A lid for the encoder's room at the back of a servo motor. Fitters take it off to change the encoder. Datum: the shield's rear face, on the shaft axis, z rearward, y up.
- The shield's end is about 54 square. A gasket between, 1 thick, is to be squeezed to 0.8.
- Threads: four M3, 9.4 deep, at x ±22.2, y ±14.5.
- Two locating holes, 2.6 across and 2.3 deep, at x ±14, y 24.6.
- The encoder, 36 across, ends at z 9; loops of cable beside it reach z 9.8. Nothing may press on them.
- The lid may reach z 20 at most, with no screw head standing out.
- Drips, dust and the odd knock from a tool; 10,000 a year.
- The cable loops carry up to 460 V and the gasket insulates, so the four screws must earth the lid.

I want this part to leave the die finished, so every feature has draft and nothing is machined. A380 with a 2.8 mm back stands knocks and fills easily.

It is 13.2 deep. On the squeezed gasket its inner floor lies at z 11.2, 1.4 clear of the cable loops, and its back at z 14. The hollow bends round four solid ribs at the screws, so the clamping force goes straight down to the gasket. Head recesses 1.7 deep hide M3 button heads.

Two cast pegs, 2.4 across at the root and tapered, drop into the locating holes and hold lid and gasket in line while the screws go in. They are 2.6 long: after 0.8 of gasket, 1.8 enters the hole and the peg doesn't bottom. The outer edge is rounded 1 mm, and paint follows tumbling. The floors of the four head recesses are masked from it, so that the screws touch bare metal and earth the lid.

CAD program (FreeCAD, mm):

```python
"""Rear cover; z = 0 is its face on the gasket, 0.8 behind the shield's rear face."""

import math
import FreeCAD as App
import Part
from FreeCAD import Vector

SQUARE = 55
CORNER_R = 5
COVER_TOP_R = 3.5
HOUSING_END = 101
SHIELD_END = 131
BODY_END = 145
M3_CLEAR = 3.4
M3_HEAD_BORE = 6
DRAFT_OUT = 1
DRAFT_IN = 3
CAST_R = 0.8
SHIELD_L = SHIELD_END - HOUSING_END
SHIELD_BACK = SQUARE - 2 * SHIELD_L * math.tan(math.radians(DRAFT_OUT))  # the draft narrows shield and cover toward the rear
ROOM_HALF = 24.6
ROOM_TOP = 22.4
BOSS_R = 3.2
COVER_SCREW = (22.2, 14.5)
COVER_PEG = (14, 24.6)
COVER_PEG_D = 2.4
COVER_PEG_L = 2.6
COVER_WALL, COVER_HEAD_DEEP, COVER_DRAFT, COVER_EDGE_R = 2.8, 1.7, 1.5, 1
GASKET_GAP = 0.8
COVER_L = BODY_END - SHIELD_END - GASKET_GAP
SWIVEL_APART = 28
BASE_HOLES = 19.8
BASE_RIB_R = 2.4


def slope(length, angle):
    return length * math.tan(math.radians(angle))


COVER_PLACES = [(i * COVER_SCREW[0], j * COVER_SCREW[1]) for i in (1, -1) for j in (1, -1)]
PEG_PLACES = [(i * COVER_PEG[0], COVER_PEG[1]) for i in (1, -1)]


def rounded_outline(corners, z=0, inset=0):
    """A wire at height z through counterclockwise (x, y, corner radius) points, moved inward by inset."""
    points = [Vector(x, y, z) for x, y, _ in corners]
    arcs = []
    for i, (_, _, r) in enumerate(corners):
        p = points[i]
        u = (points[i - 1] - p).normalize()
        v = (points[(i + 1) % len(points)] - p).normalize()
        half = u.getAngle(v) / 2
        middle = (u + v).normalize()
        center = p + middle * (r / math.sin(half))
        # an inset tightens the outward corners and widens the inward ones
        scale = (r - inset if v.cross(u).z > 0 else r + inset) / r
        start = center + (p + u * (r / math.tan(half)) - center) * scale
        end = center + (p + v * (r / math.tan(half)) - center) * scale
        arcs.append((start, center - middle * (r * scale), end))
    edges = []
    for i, (start, mid, end) in enumerate(arcs):
        edges.append(Part.Arc(start, mid, end).toShape())
        edges.append(Part.LineSegment(end, arcs[(i + 1) % len(arcs)][0]).toShape())
    return Part.Wire(edges)


def room_outline(rib, z=0, inset=0):
    """Mouth of the encoder's room, round the ribs that take the cover screws; the upper ribs run on to the top wall."""
    tip, y, corner = COVER_SCREW[0] - rib, COVER_SCREW[1], (SWIVEL_APART + BASE_HOLES) / 2 - BASE_RIB_R
    side = [(ROOM_HALF, -ROOM_HALF, 2.5), (ROOM_HALF, -y - rib, 2), (tip, -y - rib, rib - 0.2), (tip, rib - y, rib - 0.2), (ROOM_HALF, rib - y, 2),
            (ROOM_HALF, y - rib, 2), (tip, y - rib, rib - 0.2), (tip, y + 1.5, 2.5), (corner, y + 4, 2), (corner, ROOM_TOP, 2)]
    return rounded_outline(side + [(-x, y, r) for x, y, r in side[::-1]], z, inset)


def edges_at(shape, z):
    return [e for e in shape.Edges if abs(e.CenterOfMass.z - z) < 0.01]


COVER_CORNERS = [(i * SHIELD_BACK / 2, j * SHIELD_BACK / 2, COVER_TOP_R if j > 0 else CORNER_R) for i, j in ((1, -1), (1, 1), (-1, 1), (-1, -1))]

cover = Part.makeLoft([rounded_outline(COVER_CORNERS),
                       rounded_outline(COVER_CORNERS, COVER_L, slope(COVER_L, COVER_DRAFT))], True, True)
cover = cover.makeFillet(COVER_EDGE_R, edges_at(cover, COVER_L))

room_l = COVER_L - COVER_WALL
room = Part.makeLoft([room_outline(BOSS_R), room_outline(BOSS_R, room_l, slope(room_l, DRAFT_IN))], True, True)
room = room.makeFillet(CAST_R, edges_at(room, room_l))
cover = cover.cut(room)

seat = COVER_L - COVER_HEAD_DEEP
for x, y in COVER_PLACES:
    cover = cover.cut(Part.makeCone(M3_HEAD_BORE / 2, M3_HEAD_BORE / 2 + 0.2, COVER_HEAD_DEEP, Vector(x, y, seat)))
    cover = cover.cut(Part.makeCone(M3_CLEAR / 2 + slope(seat, DRAFT_IN) / 2, M3_CLEAR / 2 - 0.1, seat, Vector(x, y, 0)))

pegs = [Part.makeCone(COVER_PEG_D / 2 - 0.2, COVER_PEG_D / 2, COVER_PEG_L, Vector(x, y, -COVER_PEG_L)) for x, y in PEG_PLACES]
cover = cover.multiFuse(pegs).removeSplitter()

result = cover
Part.show(result)
```
